- Carries the live centre contact of a 12 V bulb socket and keeps it off the earthed metal round it.
- Slides in a brass bore of 15.5 mm: 1.5 mm down and 3.7 mm up from rest.
- Datum: the face on which the spring presses, at rest.
- Below: a steel coil spring, 11 mm outside and 9.2 mm inside, pushing with 10.3 N at rest and 14.5 N at the bottom.
- Above: a brass contact with a head 5 mm across and 1 mm thick. The bulb's foot presses on its top at +1.2. The contact's 2.8 mm barrel hangs down through this part.
- Fixed parts inside the spring reach up to -3.9, which the downward stroke brings to 2.4 mm away.
- Warmth from an 18 W bulb; damp air.
- 60,000 a year.

Heat, damp and steady spring force call for a stiff insulator that takes up little water: 30% glass-filled PBT polyester, injection moulded.

The disc is 15 mm across, 0.25 mm a side inside the bore, and 1 mm thick. A gate mark on the rim would rub, so the rim has a flat 0.7 mm deep for the gate.

The contact's head lies in a recess 5.6 mm wide and 0.8 mm deep. It stands 0.2 mm proud, so the bulb's foot touches brass and not plastic. The barrel passes through a 3 mm hole.

That recess would leave only 0.2 mm of plastic under the head. A hub 8.8 mm across and 1 mm long brings it to 1.2 mm. The hub also centres the spring and keeps it away from the live barrel, and it stays 1.4 mm off the fixed parts at full stroke.

The part in FreeCAD (millimetres):

```python
"""Insulating washer."""

import FreeCAD as App
import Part
from FreeCAD import Vector

PLAY = 0.3  # a side, between the contact's head and its recess
WASHER_D, WASHER_T, WASHER_HOLE, HUB_D, HUB_H, CONTACT_SINK = 15, 1, 3, 8.8, 1, 0.8
GATE_FLAT = 0.7  # a flat on the washer's rim keeps the gate's vestige off the socket's bore
CONTACT_D = 5

gate = Part.makeBox(
    WASHER_D,
    WASHER_D,
    4 * WASHER_T,
    Vector(WASHER_D / 2 - GATE_FLAT, -WASHER_D / 2, -2 * WASHER_T),
)
hub = Part.makeCylinder(HUB_D / 2, HUB_H, Vector(0, 0, -HUB_H))
hole = Part.makeCylinder(WASHER_HOLE / 2, HUB_H + WASHER_T, Vector(0, 0, -HUB_H))
recess = Part.makeCylinder(
    CONTACT_D / 2 + PLAY, CONTACT_SINK, Vector(0, 0, WASHER_T - CONTACT_SINK)
)

washer = (
    Part.makeCylinder(WASHER_D / 2, WASHER_T)
    .cut(gate)
    .fuse(hub)  # centres the spring and keeps it off the contact
    .cut(hole)
    .cut(recess)
    .removeSplitter()
)

result = washer
Part.show(result)
```
